An encoder's shaft can be pressed in but must not be pulled out. This piece stops it.

Heights are measured down from the housing's flat ceiling.

- The shaft is 3.95 mm across and passes a 4.0 mm hole in the ceiling. Its groove is 3.0 mm across at the floor and 0.45 mm wide, from 0.05 mm above the ceiling to 0.4 mm below it.
- Two flats leave the groove's lower side standing only over two opposite arcs of 86°.
- 100 N pull on the shaft.
- The shaft moves down 0.5 mm, and turns.
- A spring round it leaves an opening of 5.6 x 6.0 mm. A rotor face lies 1.2 mm down.
- Fitted from below by machine, with the ceiling open and bare but for two 0.8 mm pegs, centred 4.5 mm to either side of the axis.
- 3,000,000 a year.

The shaft's end is in reach only from below, and little height is free, so a flat C-shaped washer suits. It is blanked open from annealed 304 strip, passed over the journal and closed into the groove by two jaws. Soft strip stays closed; a snap ring would need spring stock and more radial room to open.

Closed, it is 3.05 mm inside, 5.05 mm outside and 0.4 mm thick. That leaves 0.05 mm of play in the groove. It bears on a band of ceiling about 0.5 mm wide, and passes the spring's opening with 0.27 mm to spare at the narrow side. Pressed down 0.5 mm, its lower face is still 0.3 mm above the rotor.

The ring covers 340°. If its 20° gap falls on a standing arc, 152° carries the pull: 100 N over 1.975 × 2.65 × 0.4 = 2.1 mm² is about 48 MPa in shear. Whether the closed ring stays put under that pull is to be tested.

The model, in FreeCAD:

```python
"""Retaining ring, closed. z = 0 is its lower face, 0.4 mm below the ceiling; z points up to the ceiling."""

import FreeCAD as App
import Part
from FreeCAD import Vector

groove_d = 3.0
ring_t, ring_w, ring_arc = 0.4, 1.0, 340  # a flat C-washer, closed into the groove on the open ceiling
ring_r = (groove_d + 0.05) / 2

section = Part.Face(Part.makePolygon([
    Vector(ring_r, 0, 0),
    Vector(ring_r, 0, ring_t),
    Vector(ring_r + ring_w, 0, ring_t),
    Vector(ring_r + ring_w, 0, 0),
    Vector(ring_r, 0, 0),
]))
section.rotate(Vector(0, 0, 0), Vector(0, 0, 1), -ring_arc / 2)

ring = section.revolve(Vector(0, 0, 0), Vector(0, 0, 1), ring_arc)

result = ring
Part.show(result)
```
